This part closes the elbow end of a robot's upper arm and bolts it to the elbow's drive. It sits in a steel rim of 256 mm inside diameter. With the joint's axis as centre and the drive's outer face as zero level, the drive has a recess of 150 mm diameter, 4 mm deep, and eighteen M6 screws on a 203 mm circle, the first at 25 degrees. A 6 mm dowel rises from the recess's floor to 0.5 mm above zero, at radius 55 mm and 22.5 degrees. For setting the joint's zero, a 6 mm gauge pin must pass at radius 119 mm and −30 degrees. The drive's peak torque is 1,590 N m, and the yearly number is 20.

The joint must come apart for service and go back in the same place, so a pilot centres it, a dowel sets its angle and screws carry the torque. Each of the eighteen carries 1,590 / (18 × 0.1015) = 870 N, a light load for friction under an M6.

It is an S235 disc, turned and drilled. The plate is 6 mm thick and 255.8 mm across, with 0.1 mm all round for the weld to the rim. Welding pulls the disc out of true, so it goes in with 1 mm left on its seat and on the pilot's face and rim. Once the arm is welded and stress relieved, these are machined to the sizes given here, from one datum with the seat at the arm's other end. All the holes are drilled in that same setting, so that they lie true to the finished pilot, and those for dowel and gauge pin are reamed.

The pilot is 149.9 mm in diameter and 3.5 mm high. In a 4 mm recess it leaves 0.5 mm below, so the outer faces meet first. The 0.1 mm of play lets a welded arm go on without jamming.

The dowel's hole is blind, 5.5 mm deep from the pilot's face, inside 9.5 mm of metal, so the middle stays closed. The screw holes are 6.6 mm, and the gauge hole is 6 mm right through.

The part in OpenSCAD (millimetres):

```openscad
/* Elbow hub floor. */

$fn = 96;

ARM_LEAN = 25;
CLEAR_6 = 6.6;  // clearance hole of an M6
POINT = 140;  // drill point
HUB_FIT = 0.1;
GAP = 0.1;  // root gap of a weld
LEAD_IN = 0.5;
DOWEL_D = 6;
DOWEL_DEEP = 5.5;
ZERO_OUT = 6.5;
RACE = 225;
INNER_PCD = 203;
INNER_N = 18;
ZERO = -30;
SHELL_T = 5;
DRUM = 266;
CARRIER_PCD = 110;
CARRIER_N = 8;
HUB_PILOT = 150;
ARM_BACK_T = 6;
HUB_PILOT_H = 3.5;
eps = 0.01;

module polar(radius, degrees) {
    rotate([0, 0, degrees]) translate([radius, 0, 0]) children();
}

// Through hole in the floor plate.
module through(d) {
    translate([0, 0, -eps]) cylinder(d = d, h = ARM_BACK_T + 2 * eps);
}

// Blind hole with the drill's point, going up from z = 0.
module drilled(d, depth) {
    rotate_extrude()
        polygon([
            [0, -eps],
            [d / 2, -eps],
            [d / 2, depth],
            [0, depth + d / 2 / tan(POINT / 2)]
        ]);
}

// Its weld lies inside the rim, on the side away from the ring.
module hub_floor_profile() {
    r = DRUM / 2 - SHELL_T - GAP;
    pilot_r = (HUB_PILOT - HUB_FIT) / 2;
    polygon([
        [0, -HUB_PILOT_H],
        [pilot_r - LEAD_IN, -HUB_PILOT_H],
        [pilot_r, -HUB_PILOT_H + LEAD_IN],
        [pilot_r, 0],
        [r, 0],
        [r, ARM_BACK_T],
        [0, ARM_BACK_T]
    ]);
}

difference() {
    rotate_extrude($fn = 360) hub_floor_profile();

    for (k = [0 : INNER_N - 1])
        polar(INNER_PCD / 2, ARM_LEAN + 360 * k / INNER_N) through(CLEAR_6);

    // hub dowel
    polar(CARRIER_PCD / 2, 180 / CARRIER_N)
        translate([0, 0, -HUB_PILOT_H]) drilled(DOWEL_D, DOWEL_DEEP);

    // zero spot
    polar(RACE / 2 + ZERO_OUT, ZERO) through(DOWEL_D);
}
```
